The lower yoke closes the magnetic circuit under the three limbs of a 50 Hz transformer core.

- Limb centres at x = -260, 0 and 260 mm; the windows between the limbs are 140 mm wide.
- The limbs are stacks of strips with a stepped section. Strip width and total stack depth up to it, in mm: 120 / 130, 110 / 156, 100 / 172, 90 / 184, 75 / 198, 60 / 208, 40 / 216. That makes 223 cm² of steel, net of the strips' coating. Their ends can be cut to suit the yoke.
- The flux induces 8.25 V a turn.
- The whole core may lose at most 400 W.
- Clamps press on the front and rear of the stack; bolts may not pass through it.
- The upper yoke is inserted after the coils, so joints must open without cutting.
- Oil at up to 102 °C. 1,000 a year.

With 400 W for the whole core, the yoke has to lead the flux round the corners without wasting steel or crossing its grain.

It is stacked from sheared strips of grain-oriented steel, 0.27 mm thick, which keeps eddy currents small. The section repeats the limbs' seven steps, so the flux density is the same as in them: 8.25 / (4.44 × 50 × 0.0223) = 1.67 T.

Grain-oriented steel is good only along its rolling direction. The ends are therefore cut at 45°, so the flux stays along the grain up to the joint, where a square butt would send it across. For the middle limb each strip has a 90° notch that reaches its centre line, and the limb's pointed end fits there.

Strips that all end on the same lines leave a gap through the whole stack at each joint, with no overlap to carry the flux across. A 45° cut is √2 times as long as the strip is wide, so the flux density in the gap is 1.67 / √2 = 1.18 T. Even 0.1 mm of gap then takes 1.18 / (4π × 10⁻⁷) × 0.0001 = 94 ampere-turns, more than a metre of the steel does, and that raises the magnetising current and the loss. The strips are therefore laid with step laps: in repeating runs of five, shifted lengthwise by -8, -4, 0, 4 and 8 mm, so the flux passes each gap through the neighbouring strips. All strips of one width keep the same outline, and the model shows them as one block in the middle position.

The limbs' designer is asked to cut their ends to match. At the outer limbs the cuts move up or down by the same 4 mm a step, and tips that would reach below the yoke are cut off flush. The middle limb's point moves sideways with its notch.

The whole core weighs about 380 kg. Yokes and limbs are of steel that loses at most 0.90 W/kg at 1.7 T, which is about 0.85 W/kg at 1.67 T: 380 × 0.85 = 323 W. Step-lapped corners commonly add 10 to 20%, so the core loses up to 388 W of the 400 W allowed.

The widest strips are 640 mm long at the bottom and 400 mm at the top: 520 mm between the outer limbs' centres, plus or minus 120. With the laps, the stack is 656 mm long over its tips. No holes are punched, as the clamps hold the stack by pressure alone. The joints therefore come apart as they went together, strip by strip.

The model, in CadQuery:

```python
"""Core yoke."""

import cadquery as cq

LIMB_PITCH = 260
PACKETS = [(120, 65), (110, 78), (100, 86), (90, 92), (75, 99), (60, 104), (40, 108)]  # strip width, half of the stack up to there


def stacked(strip):
    """strip gives the outline of a lamination from half of its width."""
    piece = cq.Workplane("XZ")
    for width, half_stack in PACKETS:
        piece = piece.union(
            cq.Workplane("XZ").polyline(strip(width / 2)).close().extrude(half_stack, both=True)
        )
    return piece


# The step laps, 4 from strip to strip, are drawn as plain mitres in their middle position
x = LIMB_PITCH

result = stacked(lambda w: [(-x - w, -w), (x + w, -w), (x - w, w), (w, w), (0, 0), (-w, w), (w - x, w)])
```
